A child's talking robot has a case that parts on the plane y = 0. This piece closes it from behind. Heights z are from the table, in mm.

- Continue the front's outline: crown at 168, 140 over the ears, torso about 85 wide. Depth at most 55.
- Fit the front's lip: 0.9 thick, 1.2 high, 1 inside the outline.
- Join six front bosses, 5.2 across with 2.1 pilot holes, ending at y = 0: x, z = ±36, 150; ±39, 68.5; ±33, 14.
- Carry a 52 square speaker facing backward, front at y 36.5, z 101, with 4.9 holes on a 42 square, and let its sound out.
- Carry a cell pack, 18.6 x 69, along x at y 13.2, z 28.5. Two ribs and a foam block in the front half shut it in.
- Share a carrying ring of 6 section, radius 12.5, centred on the seam at z 174.5, pulled up with 70 N.
- Clear a power button at x -8.5 and a charging plug at x 6, both underneath.
- Back the plug's socket, whose shell ends at y -1, against levering.
- Seat a foot pad, 38 x 5 x 1.6, underneath at y 22.5.
- 50,000 a year.

Everything this shell carries, but for the foot pad, can be reached from the seam, so I draw the bosses, ribs, screw wells and sound holes along y, let the openings underneath and at the crown run out into the seam, and the pad's seat over the base's round rear edge, and mould it in ABS in a two-plate mould without slides. The wall is 2 mm. Ribs are 1.1 mm at their tips, but their draft brings the deepest to about 1.7 mm at the wall, where faint sink marks may show outside.

Six tubes of 8 mm bring 2.6 x 8 screws down to seats 2 mm behind the seam. Their cupped ends reach 1.2 mm over the front bosses and centre them. The rebate leaves 0.15 mm of play outside the lip.

Four ribs with U-shaped mouths cradle the cell and reach 5 mm past its axis. Stops about 70 mm apart hold its ends. Stepped posts pass through the speaker's holes, and a ring wall takes a foam seal round its front. Sound leaves through 91 holes of about 2.4 mm.

The crown wall between the ring's notches takes this half's 35 N, though the rebate thins it to 0.85 mm. Two ribs keep the ring upright.

The model, in build123d:

```python
"""Rear shell."""

import functools
import math
from build123d import *

WALL, DRAFT = 2, 1.5
RIB_DRAFT = 0.6  # on ribs, bosses and core pins
LEAN = 1.5  # head and chest are widest this far past the seam, which gives the rim its draft; the torso's back has BACK_LEAN
HEAD_W, HEAD_D, HEAD_FULL = 127, 95, 2.25  # FULL: 2 is an ellipse in plan, more is squarer
CROWN = 168
HEAD_PROFILE = [(24, 56.5), (34, 59.3), (50, 66.6), (59.6, 77.5), (HEAD_W / 2, 94), (63.2, 114), (59.2, 135), (49.8, 150), (34, 161.2), (17, 166.5), (0, CROWN)]  # half width, height
TORSO_ROWS = [(9.2, 40.3, 26.5, 32.5), (17, 41.9, 27.3, 33.2), (25, 42.3, 27.5, 33.5), (33, 41.3, 27.1, 33), (41, 39, 26.3, 31.3), (49, 36.2, 25, 28.5), (57, 33.7, 23.2, 25.2), (65, 31.8, 21, 22)]  # height, half width, depth of chest and of back
TORSO_FULL, BACK_FULL, BACK_LEAN = 3, 3.5, 3
BAND_STEP, BAND_TAPER, BAND_R = 0.9, 2.2, 6.5
UNDERSIDE = 0.8  # over the floor at the seam, which leaves room for the gates' stubs; it rises by the draft to both sides
EAR_X, EAR_Z, EAR_R, EAR_DOME, EAR_EDGE = 70, 109.5, 19.8, 2.3, 4.5
SHOULDER_X, SHOULDER_Z, SHOULDER_R = 43.4, 46.2, 12.7
ARM_L, ARM_SPREAD, HAND_R, WAIST_R = 19.5, 14, 10.1, 6
ARMPIT_R = 7.8  # the opening into a shoulder leaves a full wall under the seam's lip
EAR_BLEND, ARM_BLEND, NECK_BLEND = 2.5, 1.3, 0.8
LIP_FROM = 1
LIP_H = 1.2
LIP_PLAY = 0.15
LOOP_R, LOOP_D, LOOP_Z = 12.5, 6, 174.5  # a closed ring, caught in two notches of the seam
CLASP_X, CLASP_H = 3.5, 12  # two ribs in each half clasp that part and keep the loop upright
CASE_BOSSES = [(36, 150, 19), (39, 68.5, 21), (33, 14, 17)]
BOSS_D = 5.2
TUBE_D = 8
TUBE_BORE = 5.4
SEAT_T = 2
RIB_T = 1.1
BOARD_T, BOARD_Y = 1.2, -4.7  # y of the main board's front face
BOARD_FOOT = 3.3
USB_AT = (-6, BOARD_FOOT + 2.75)  # micro-USB B socket; its mouth stands 0.7 over the board's edge
USB_W, USB_H, USB_PLAY, USB_RECESS = 7.5, 2.5, 0.15, (11.6, 9, 0.9)  # the recess takes the micro-USB B standard's largest plug body, 10.6 x 8.5
POWER_X = 8.5  # this and USB_AT's first value run to the right as seen from behind, against x
CAP_D = 5.4
DISH_D, DISH_DEPTH = 13, 0.9  # room for the fingertip round the cap
CELL_D, CELL_L, CELL_Y, CELL_Z = 18.6, 69, 13.2, 28.5  # 18650 in its sleeve, with the protection board at one end
CELL_PLAY, CELL_BAY = 0.2, 70
CRADLE_X, CRADLE_HORN, CRADLE_WRAP = (19, 26), 6, 5  # ribs on both sides: width of their horns, and how far these reach past the cell's axis
SPEAKER_Y = 36.5
SPEAKER_Z = 101
SPEAKER_PITCH = 42
SPEAKER_FLANGE = 2
SPEAKER_POST, SPEAKER_PILOT = 4.6, 1.85
GASKET_D = 50
GASKET_SQUEEZED = 1
GRILLE_HOLE, GRILLE_PITCH, GRILLE_RINGS = 2.4, 4, 5
PAD_L = 38
PAD_W = 5
PAD_T = 1.6
PAD_YS = (-16, 22.5)
ON_FLOOR = (Align.CENTER, Align.CENTER, Align.MIN)
SPEAKER_POSTS = [(x * SPEAKER_PITCH / 2, SPEAKER_Z + z * SPEAKER_PITCH / 2) for x, z in ((1, 1), (-1, -1), (-1, 1), (1, -1))]  # the first two take screws
SCREWS = [(side * x, z) for x, z, _ in CASE_BOSSES for side in (-1, 1)]


def slope(degrees):
    return math.tan(math.radians(degrees))


def pin(x, z, tip, root, d, draft=RIB_DRAFT):
    """A round boss or core pin along y: d across at its tip, growing toward its root."""
    length, place = abs(root - tip), Plane((x, tip, z), z_dir=(0, root - tip, 0))
    return Solid.make_cone(d / 2, d / 2 + length * slope(draft), length, place)


def pilot_hole(x, z, mouth, floor, d):
    """For a thread-forming screw: d across in the middle of the thread, with a lead-in."""
    hole = pin(x, z, floor, mouth, d - 2 * (abs(floor - mouth) - 3) * slope(RIB_DRAFT))
    return hole.fuse(pin(x, z, mouth + math.copysign(0.5, floor - mouth), mouth, d - 0.1, 40))


def bar(x, z, tip, root, width, height, turn=0, draft=RIB_DRAFT):
    """A rib or slot along y: width x height at its tip, growing toward its root."""
    length = abs(root - tip)
    grow = length * slope(draft)
    wedge = Solid.make_wedge(width, length, height, -grow, -grow, width + grow, height + grow).translate((-width / 2, 0, -height / 2))
    return wedge.rotate(Axis.X, 180 * (root < tip)).rotate(Axis.Y, -turn).translate((x, tip, z))


def inset_points(points, inset, count, tangents=None, until=1):
    """Points at even steps on the curve through the given ones, moved to its left by inset."""
    line = Edge.make_spline([Vector(p) for p in points], tangents and [Vector(t) for t in tangents], scale=False)
    steps = [until * k / count for k in range(count + 1)]
    return [line @ u + (line % u).rotate(Axis.Z, 90) * inset for u in steps]


def section(z, half_width, half_depth, full, lean=LEAN, tilt=0):
    """A level section of head or torso."""
    points = []
    for k in range(24):
        c, s = math.cos(math.radians(90 + 15 * k)), math.sin(math.radians(90 + 15 * k))
        r = (abs(c) ** full + abs(s) ** full) ** (-1 / full)
        y = lean + (half_depth + lean) * r * s
        points.append(Vector(half_width * r * c, y, z - y * slope(tilt)))
    return Wire([Edge.make_spline(points, periodic=True, parameters=list(range(25)))])


@functools.cache
def head(inset):
    ratio = (HEAD_D / 2 + LEAN - inset) / (HEAD_W / 2 - inset)
    rows = inset_points(HEAD_PROFILE, inset, 24, tangents=[(1, 0.2), (-1, 0)], until=0.995)
    return Solid.make_loft([section(p.Y, p.X, p.X * ratio - LEAN, HEAD_FULL) for p in rows])


def torso_plan(back):
    """How full chest or back is, and its lean."""
    return (BACK_FULL, BACK_LEAN) if back else (TORSO_FULL, LEAN)


def torso_sections(inset, back):
    sections = []
    for k, (z, a, *depths) in enumerate(TORSO_ROWS):
        low, high = TORSO_ROWS[max(k - 1, 0)], TORSO_ROWS[min(k + 1, len(TORSO_ROWS) - 1)]
        across = math.hypot(1, (high[1] - low[1]) / (high[0] - low[0])) if k else 1
        sections.append(section(z + (0 if k else 0.4 * inset), a - inset * across, depths[back] - inset, *torso_plan(back)))
    return sections


@functools.cache
def belly(inset, back=False):
    return Solid.make_loft(torso_sections(inset, back))


def torso(inset, back):
    z, a, *depths = TORSO_ROWS[0]
    a, b = a - inset - BAND_STEP, depths[back] - inset - BAND_STEP
    band_top = section(z - BAND_STEP + 0.4 * inset, a, b, *torso_plan(back))
    with BuildPart() as part:
        add(Solid.make_loft([section(UNDERSIDE + inset, a - BAND_TAPER, b - BAND_TAPER, *torso_plan(back), DRAFT), band_top], ruled=True))
        fillet(part.faces().sort_by(Axis.Z)[0].edges(), BAND_R - inset)
        add(Solid.make_loft([band_top, torso_sections(inset, back)[0]], ruled=True))
        add(belly(inset, back))
    return part.part


def arm(inset):
    """Two bubbles with a waist between them."""
    upper, lower, waist = SHOULDER_R - inset, HAND_R - inset, WAIST_R + inset
    along = ((upper + waist) ** 2 - (lower + waist) ** 2 + ARM_L**2) / (2 * ARM_L)
    centre, hand = Vector(along, math.sqrt((upper + waist) ** 2 - along**2)), Vector(ARM_L, 0)
    with BuildPart() as part:
        with BuildSketch():
            with BuildLine():
                first = TangentArc((-upper, 0), centre.normalized() * upper, tangent=(0, 1))
                second = TangentArc(first @ 1, hand + (centre - hand).normalized() * lower, tangent=first % 1)
                third = TangentArc(second @ 1, (ARM_L + lower, 0), tangent=second % 1)
                Line(third @ 1, first @ 0)
            make_face()
        revolve(axis=Axis.X)
    way = Vector(slope(ARM_SPREAD), 0, -1)
    return Plane((SHOULDER_X, 0.4, SHOULDER_Z), x_dir=way, z_dir=way.cross(Vector(0, 1, 0))) * part.part


def armpit():
    """The opening from the torso into an arm."""
    drop = ARM_L * math.cos(math.radians(ARM_SPREAD))
    with BuildPart() as part:
        with BuildSketch(Plane((30, 0.4, SHOULDER_Z), x_dir=(0, 1, 0), z_dir=(1, 0, 0))):
            Circle(ARMPIT_R)
            with Locations((0, -drop)):
                Circle(6)
                Rectangle(9.4, drop, align=(Align.CENTER, Align.MIN))
        extrude(amount=14.5)
    return part.part


def ear(inset):
    pole, rim = (EAR_X - inset, 0), (EAR_X - EAR_DOME - inset, EAR_R - inset)
    with BuildPart() as part:
        with BuildSketch():
            with BuildLine():
                Polyline(pole, (48, 0), (48, EAR_R + 2.4 - inset), rim)
                TangentArc(pole, rim, tangent=(0, 1))
            make_face()
            fillet(vertices().sort_by(Axis.Y)[-2], EAR_EDGE - inset)
        revolve(axis=Axis.X)
    return Pos(0, 0.6, EAR_Z) * part.part


def blend(part, other, radius):
    both = part.fuse(other)
    return both.fillet(radius, new_edges(part, other, combined=both))


def both_sides(shape):
    return [shape, shape.mirror(Plane.YZ)]


@functools.cache
def head_with_ears(inset):
    top = head(inset)
    for each in both_sides(ear(inset)):
        top = blend(top, each, EAR_BLEND + inset)
    return top


@functools.cache
def half(inset, back=False):
    """The front or the back half of the figure, solid; with inset, the room inside it."""
    whole = blend(head_with_ears(inset), torso(inset, back), NECK_BLEND + inset)
    for each, opening in zip(both_sides(arm(inset)), both_sides(armpit())):
        whole = whole.fuse(opening).fuse(each) if inset else blend(whole, each, ARM_BLEND)
    return whole.split(Plane.XZ).mirror(Plane.XZ) if back else whole.split(Plane.XZ)


@functools.cache
def rim(inset):
    """The figure's outline at the seam, inset all round."""
    outline = half(0).faces().filter_by(Plane.XZ).sort_by(SortBy.AREA)[-1].outer_wire()
    points = outline.offset_2d(-inset).positions([k / 600 for k in range(600)])
    return Face(Wire([Edge.make_spline(points, periodic=True)]))


def wall_rib(x, z, tip, root):
    """Ties a case boss to the nearest side wall."""
    turn = math.degrees(math.atan2(z - EAR_Z, x * 0.7)) if z > TORSO_ROWS[-1][0] else 180 * (x < 0)
    way = Vector(1, 0).rotate(Axis.Z, turn)
    return bar(x + 7 * way.X, z + 7 * way.Y, tip, root, 10.5, RIB_T, turn)


def usb_recess(side):
    """For the body of the charging plug; side is -1 in the front half."""
    width, length, depth = USB_RECESS
    end = BOARD_Y + BOARD_T + USB_H / 2 + side * length / 2
    return bar(-USB_AT[0], UNDERSIDE + depth - 1, end, -side * 2, width, 2, draft=1)


def loop_seat():
    return Solid.make_torus(LOOP_R, LOOP_D / 2, Plane((0, 0, LOOP_Z), x_dir=(0, 0, 1), z_dir=(0, 1, 0)))


def loop_clasps(side):
    room_for_lip = Solid.make_box(4 * CLASP_X, 2 * LIP_H + 1, CLASP_H, Plane((-2 * CLASP_X, -LIP_H - 0.5, LOOP_Z - LOOP_R)))
    return [bar(x, CROWN - CLASP_H / 2, side * 0.1, side * 35, RIB_T, CLASP_H).cut(room_for_lip) for x in (-CLASP_X, CLASP_X)]


def power_recess():
    """The cap's hole, in a dish."""
    radius = (DISH_D**2 / 4 + DISH_DEPTH**2) / (2 * DISH_DEPTH)
    with BuildPart() as recess:
        with BuildSketch(Plane.XZ):
            with BuildLine():
                edge = DISH_D / 2 + 1
                dish = TangentArc((0, DISH_DEPTH), (edge, DISH_DEPTH - radius + math.sqrt(radius**2 - edge**2)), tangent=(1, 0))
                Polyline(dish @ 1, (0, (dish @ 1).Y), dish @ 0)
            make_face()
        revolve(axis=Axis.Z)
        Cylinder(CAP_D / 2 + 0.25, WALL + 1, align=ON_FLOOR)
    return recess.part.translate((-POWER_X, 0, UNDERSIDE))


def seam_notches(side):
    """Openings that the seam halves: loop, power button and charging socket."""
    socket = [bar(-USB_AT[0], UNDERSIDE + 1, BOARD_Y + BOARD_T - USB_PLAY, 2, USB_W + 2 * USB_PLAY, 4, draft=1)] if side < 0 else []
    return [loop_seat(), power_recess(), usb_recess(side), *socket]


def pad_seat(y):
    """A level seat for a foot pad. It runs out over the base's round edge, so that the cavity can leave it."""
    side = math.copysign(1, y)
    return bar(0, PAD_T - 1, y - side * (PAD_W / 2 + 0.1), side * 40, PAD_L + 0.4, 2, draft=0)


def lip_gap(grow):
    """Lip and rebate leave off along the power button and the charging socket."""
    start, end = -POWER_X - DISH_D / 2 - grow, -USB_AT[0] + USB_RECESS[0] / 2 + grow
    return Solid.make_box(end - start, 6, 6, Plane((start, -3, -1)))


def rear_openings():
    """What the cavity's steel forms in the rear shell: screw wells and the speaker's grille."""
    wells = [pin(x, z, SEAT_T, 45, TUBE_BORE).fuse(pin(x, z, 0, SEAT_T, 2.9, 1)) for x, z in SCREWS]
    spots = [Vector(0, 0)] + [Vector(ring * GRILLE_PITCH, 0).rotate(Axis.Z, 60 * k / ring) for ring in range(1, GRILLE_RINGS + 1) for k in range(6 * ring)]
    return Compound(wells + [pin(p.X, SPEAKER_Z + p.Y, 41, 49, GRILLE_HOLE - 0.1, 1) for p in spots])


@functools.cache
def rear_outside():
    with BuildPart() as part:
        add(half(0, True))
        add([rear_openings(), pad_seat(PAD_YS[1])], mode=Mode.SUBTRACT)
    return part.part


def socket_backing(tip, root):
    """Two ribs on the rear floor, which back the charging socket's shell against a levering plug."""
    return [bar(-USB_AT[0] + x, UNDERSIDE + WALL + 1.8, tip, root, RIB_T, 4.6) for x in (-2.7, 2.7)]


def rear_bosses():
    slot = CELL_D + CELL_PLAY
    with BuildPart() as part:
        for x in CRADLE_X:
            add(both_sides(bar(x, CELL_Z, CELL_Y - CRADLE_WRAP, 35, RIB_T, slot + 2 * CRADLE_HORN)))
        with Locations((0, CELL_Y - CELL_PLAY / 2, CELL_Z)):
            Cylinder(slot / 2, CELL_L, rotation=(0, 90, 0), mode=Mode.SUBTRACT)
        add(bar(0, CELL_Z, CELL_Y + 0.5, 0, CELL_L, slot - 0.06, draft=5), mode=Mode.SUBTRACT)  # the cradle's mouth widens, as a lead-in
        add(both_sides(bar(CELL_BAY / 2 + 4, CELL_Z, CELL_Y, 35, 7.8, RIB_T)))  # stops at the cell's ends
        add([*socket_backing(0, 35), *loop_clasps(1)])
        for x, z in SCREWS:
            add([pin(x, z, 0, 45, TUBE_D), wall_rib(x, z, LIP_H + 0.5, 45)])
        seat = SPEAKER_Y + GASKET_SQUEEZED  # a ring wall closes the speaker's front off from the room
        add(pin(0, SPEAKER_Z, seat, 50, GASKET_D - 1.6, 1).cut(pin(0, SPEAKER_Z, 50, seat, GASKET_D - 4.8, 1)))
        for x, z in SPEAKER_POSTS:
            tip = SPEAKER_Y - SPEAKER_FLANGE + 0.1
            add([pin(x, z, tip, SPEAKER_Y, SPEAKER_POST, 1), pin(x, z, SPEAKER_Y, 50, SPEAKER_POST + 1.4, 1)])
            add(pilot_hole(x, z, tip, tip + 6.7, SPEAKER_PILOT), mode=Mode.SUBTRACT)
    return part.part


@functools.cache
def rear_inside():
    """The room in the rear shell, with the rebate for the lip."""
    with BuildPart() as part:
        extrude(rim(LIP_FROM - LIP_PLAY), LIP_H + 0.2, dir=(0, 1, 0))
        add(lip_gap(1), mode=Mode.SUBTRACT)
        add(half(WALL, True))
        add(rear_bosses(), mode=Mode.SUBTRACT)
    return part.part


def rear_proud():
    """What stands over the seam: the ribs at the socket, and the cupped ends of the tubes, which take the tips of the front bosses."""
    cups = [pin(x, z, -LIP_H, 0, TUBE_D - 0.3, 3).cut(pin(x, z, 0, -LIP_H, BOSS_D + 2 * LIP_PLAY, 8)) for x, z in SCREWS]
    return cups + socket_backing(BOARD_Y + BOARD_T + USB_H + USB_PLAY, 0)


@functools.cache
def make_rear_shell():
    with BuildPart() as shell:
        add(rear_outside())
        add(rear_inside(), mode=Mode.SUBTRACT)
        add(seam_notches(1), mode=Mode.SUBTRACT)
        add(rear_proud())
    return shell.part


result = make_rear_shell()
```
